This is one side wall of an open box on a small indoor robot; one is needed a year. Datum: lower edge, below the wheel axle; x forward, z up, in mm.
- Stands on a 15 mm wooden floor that ends at x 165, and is fixed from below.
- A 6 mm rear panel meets its inside face, leaning back 12° from (-162, 0).
- A 107 mm tube lies across its top, axis at (-167, 222). Its hinge takes M3 at z 154 and 140; an M6 stop bolt sits at (-150, 140).
- A 37 mm gearmotor passes through at (0, 41). Its bracket has M4 bolts at (±41, 41 ±16) and brings 3 N m.
- A 64 x 46 switch panel at (-106, 89), screws on 54 x 36; the parts behind it need 36 x 21.
- A 9.8 mm pivot bush at (132, 12).
- A switch plate, screws at (64, 15) and (94, 24); a strip, M4 at (-8, 119) and (-8, 144).
- Two 1.5 mm leads pass at (66, 48).

Nearly everything here is a hole or an outline in one plane, so the wall is routed from 9 mm plywood, inside face up, and painted. The bracket's 3 N m over 32 mm of bolt pitch is about 47 N a bolt, which washers spread on the wood.

The rear panel sits in a groove 6.2 wide and 4 deep, which leaves 5 mm of wall behind it. The tube lies over a saddle of 55 mm radius, carried up on a horn 30 mm above the 165 mm wall. The motor opening is 40 mm, 1.5 mm clear all round. The panel's window is 44 x 26 with 5 mm corners for the cutter, so the panel still covers its edges.

Toward the front the wall steps down to 114 mm, then drops at 45° to a sill 25 mm high. That is enough for the bush: its 10 mm hole keeps 8 mm of wood above and 7 below. The lower edge gets four screw pilots 17 mm deep and two dowel holes, which place the wall while the glue sets.

CAD program (FreeCAD, mm):

```python
"""Far wall, lying on its outside face: x is forward, y is the brief's z, and z runs from the outside face (0) to the inside face (9)."""

import FreeCAD as App
import Part
from FreeCAD import Vector
import math

BASE_Z, BASE_T = 46, 15
DECK = BASE_Z + BASE_T
PRONG_X = 165
ROUTER_R = 5  # inside corners
WALL_T, WALL_H, BOX_REAR, REAR_LEAN = 9, 165, -168, 12
FAR_WALL_END, FAR_WALL_KNEE, SILL_H = 24, 114, 25
REAR_WALL_T = 6
DADO_DEPTH = 4
DADO_INSET = 6
DADO_PLAY = 0.2
HORN_X, HORN_H, SADDLE_R = -110, 30, 55
WALL_SCREWS = (-130, -55, 35, 105)
DOWEL_HOLE = 4.1
DOWEL_DEPTH = 11
WALL_DOWELS = (-95, 10)
PILOT_3 = 2
CLEAR_3 = 3.4
CLEAR_4 = 4.5
CLEAR_6 = 6.6
TUBE_X = -167
TUBE_STOP_X = TUBE_X + 17
TUBE_STOP_Z = 201
HINGE_Z = DECK + WALL_H + 1
HINGE_SCREW_DROPS = (12, 26)
WHEEL_D = 190
AXLE_Z = WHEEL_D / 2
GEARBOX_D = 37
SHAFT_OFFSET = 7
HAT_BOLTS = [(x, y) for x in (-41, 41) for y in (-16, 16)]
MOTOR_H = AXLE_Z + SHAFT_OFFSET - DECK
FRAME_X = 132
FRAME_Z = 73
FRAME_TRIP = 88.6  # degrees that the hook frame in the pivot bush turns before it opens this wall's switch
PIVOT_BUSH_D = 10
TRIP_W = 12
TRIP_R = 40
TRIP_LEAD = 15
TALL_X = -8
TALL_BOLT_ZS = (180, 205)
PANEL_AT = (-106, 150)
PANEL_WINDOW = (44, 26)
PANEL_SCREWS = [(x, y) for x in (-27, 27) for y in (-18, 18)]
LIMIT_HOLE_ZS, ROLLER, ROLLER_D = (10.5, 20), (13.5, 24), 5  # the roller as pressed
LIMIT_MID = sum(LIMIT_HOLE_ZS) / 2
SWITCH_PLATE_SLOTS = (-15.5, 15.5)
FAR_WAY = (66, 48)
SMALL_WAY_D = 5


def slant(angle, length=1):
    return Vector(length * math.cos(math.radians(angle)), length * math.sin(math.radians(angle)), 0)


def through(x, y, d):
    """A drill through the wall's thickness."""
    return Part.makeCylinder(d / 2, WALL_T + 2, Vector(x, y, -1))


def from_below(x, d, depth):
    """A drill up into the wall's bottom edge."""
    return Part.makeCylinder(d / 2, depth + 1, Vector(x, -1, WALL_T / 2), Vector(0, 1, 0))


def upright_edges(shape, places):
    """The edges along z that stand at these places."""
    return [e for e in shape.Edges
            if e.BoundBox.ZLength > WALL_T / 2
            and any(math.hypot(e.CenterOfMass.x - x, e.CenterOfMass.y - y) < 0.01 for x, y in places)]


DADO = (*[Vector(BOX_REAR + DADO_INSET, 0, 0) + slant(REAR_LEAN, REAR_WALL_T / 2) + slant(90 + REAR_LEAN, s) for s in (-8, WALL_H + 12)], REAR_WALL_T + DADO_PLAY, DADO_DEPTH)

# The limit switch that the hook frame opens
trip_angle = TRIP_LEAD - 90 - FRAME_TRIP
limit_middle = (Vector(FRAME_X, FRAME_Z - DECK, 0)
                + slant(trip_angle, TRIP_R + ROLLER[1] - LIMIT_MID)
                + slant(trip_angle - 90, (TRIP_W + ROLLER_D) / 2 + ROLLER[0]))
LIMIT_SEATS = [limit_middle + slant(trip_angle, y) for y in SWITCH_PLATE_SLOTS]

# Profile, with the saddle for the tube
lean = math.tan(math.radians(REAR_LEAN))
horn = WALL_H + HORN_H
saddle_x = TUBE_X + (SADDLE_R ** 2 - (SADDLE_R - HORN_H) ** 2) ** 0.5
outline = [(PRONG_X, 0), (PRONG_X, SILL_H), (FAR_WALL_END + FAR_WALL_KNEE - SILL_H, SILL_H), (FAR_WALL_END, FAR_WALL_KNEE), (FAR_WALL_END, WALL_H)]
points = [(TUBE_X, WALL_H), (BOX_REAR - WALL_H * lean, WALL_H), (BOX_REAR, 0), *outline, (HORN_X, WALL_H), (HORN_X, horn), (saddle_x, horn)]
points = [Vector(x, y, 0) for x, y in points]
saddle_start = -math.degrees(math.asin((SADDLE_R - HORN_H) / SADDLE_R))
saddle_middle = Vector(TUBE_X, WALL_H + SADDLE_R, 0) + slant((saddle_start - 90) / 2, SADDLE_R)
saddle = Part.Arc(points[-1], saddle_middle, points[0]).toShape()
profile = Part.Face(Part.Wire(Part.makePolygon(points).Edges + [saddle]))
wall = profile.extrude(Vector(0, 0, WALL_T))
wall = wall.makeFillet(ROUTER_R, upright_edges(wall, [(HORN_X, WALL_H)] + outline[2:-1]))

# Dado for the rear wall
low, high, width, depth = DADO
dado = Part.makeBox(width, (high - low).Length, 2 * depth, Vector(-width / 2, 0, WALL_T - depth))
dado.Placement = App.Placement(low, App.Rotation(Vector(0, 0, 1), REAR_LEAN))
wall = wall.cut(dado)

# Panel window
panel_x, panel_y = PANEL_AT[0], PANEL_AT[1] - DECK
window_w, window_h = PANEL_WINDOW
window = Part.makeBox(window_w, window_h, WALL_T + 2, Vector(panel_x - window_w / 2, panel_y - window_h / 2, -1))
corners = [(panel_x + i * window_w / 2, panel_y + j * window_h / 2) for i in (-1, 1) for j in (-1, 1)]
window = window.makeFillet(ROUTER_R, upright_edges(window, corners))
wall = wall.cut(window)

# Motor opening and holes
holes = [through(0, MOTOR_H, GEARBOX_D + 3)]
holes += [through(x, MOTOR_H + y, CLEAR_4) for x, y in HAT_BOLTS]
holes += [through(TUBE_X, HINGE_Z - DECK - drop, CLEAR_3) for drop in HINGE_SCREW_DROPS]
holes += [from_below(x, PILOT_3, 17) for x in WALL_SCREWS]
holes += [from_below(x, DOWEL_HOLE, DOWEL_DEPTH) for x in WALL_DOWELS]
holes += [through(TUBE_STOP_X, TUBE_STOP_Z - DECK, CLEAR_6)]
holes += [through(panel_x + x, panel_y + y, PILOT_3) for x, y in PANEL_SCREWS]
holes += [through(p.x, p.y, PILOT_3) for p in LIMIT_SEATS]
holes += [through(TALL_X, z - DECK, CLEAR_4) for z in TALL_BOLT_ZS]
holes += [through(FRAME_X, FRAME_Z - DECK, PIVOT_BUSH_D)]
holes += [through(*FAR_WAY, SMALL_WAY_D)]
wall = wall.cut(holes)

result = wall
Part.show(result)
```
